- Covers one end of a choke's copper winding, so that no turn can reach the iron core. The winding carries up to 700 V against the core.
- Datum: the converter's floor under the choke's middle. x runs along the winding's axis, z up.
- Winding: ends at x 30; 56 × 56 mm outside with 16 mm corners, centred at z 32.
- Insulating former inside it: 34 × 34 mm with 5 mm corners, running on to the core.
- Core: its yoke begins at x 37 and reaches from z 0 to 50. Insulating sheets line its outer legs at y ±28.
- Order: this part goes in when the core is already closed and a 20 mm wide copper lead runs out over the winding's top at z 60.
- Temperature: above 100 °C, as the winding is about 38 K (estimate) warmer than the floor under it, which 65 °C coolant cools.
- Two for each of four chokes: 2,400 a year.

With the core closed, a ring could no longer be threaded over the former, and the lead bars the way from above. So this is a fork, pushed up from below.

- **Material:** aramid paper, pressed to a 2 mm board. It insulates and stands the winding's heat, and a laser cuts it without a tool.
- **Outline:** 56 × 56 mm with 16 mm lower corners, the same as the winding's end, so it covers the copper to its edge and fits between the side sheets.
- **Slot:** 34 mm wide and open at the top, with 5 mm corners at its foot. It fits round the former and leaves 11 mm of board below it and on each side.
- **Open top:** it costs almost nothing. The copper left bare begins at z 49, and the yoke ends at z 50.
- **Place:** of the 7 mm between winding and yoke, 5 mm stay free behind the cheek. It is glued to the former, as it could otherwise drop 4 mm to the floor and bare as much copper under the former.

The model, in OpenSCAD:

```openscad
// Choke cheek.

$fn = 96;
eps = 0.01;

CHOKE_AXIS_Z = 32;
WINDING_L = 60;
WINDING_BUILD = 12;
CHEEK_T = 2;
CHOKE_LEG = 32;    // side of the square leg
CHOKE_LEG_R = 4;   // its corner radius
CLEARANCE = 1;     // around the leg

// Section of the choke's leg, grown all round
module choke_leg(grow = 0) {
    translate([0, CHOKE_AXIS_Z])
        offset(r = CHOKE_LEG_R + grow)
            square(CHOKE_LEG - 2 * CHOKE_LEG_R, center = true);
}

module cheek() {
    translate([WINDING_L / 2, 0, 0])
        rotate([90, 0, 90])
            difference() {
                linear_extrude(CHEEK_T)
                    choke_leg(WINDING_BUILD);

                // Slot for the leg, open at the top
                translate([0, 0, -eps])
                    linear_extrude(CHEEK_T + 2 * eps)
                        hull()
                            for (lift = [0, 2 * WINDING_BUILD])
                                translate([0, lift])
                                    choke_leg(CLEARANCE);
            }
}

cheek();
```
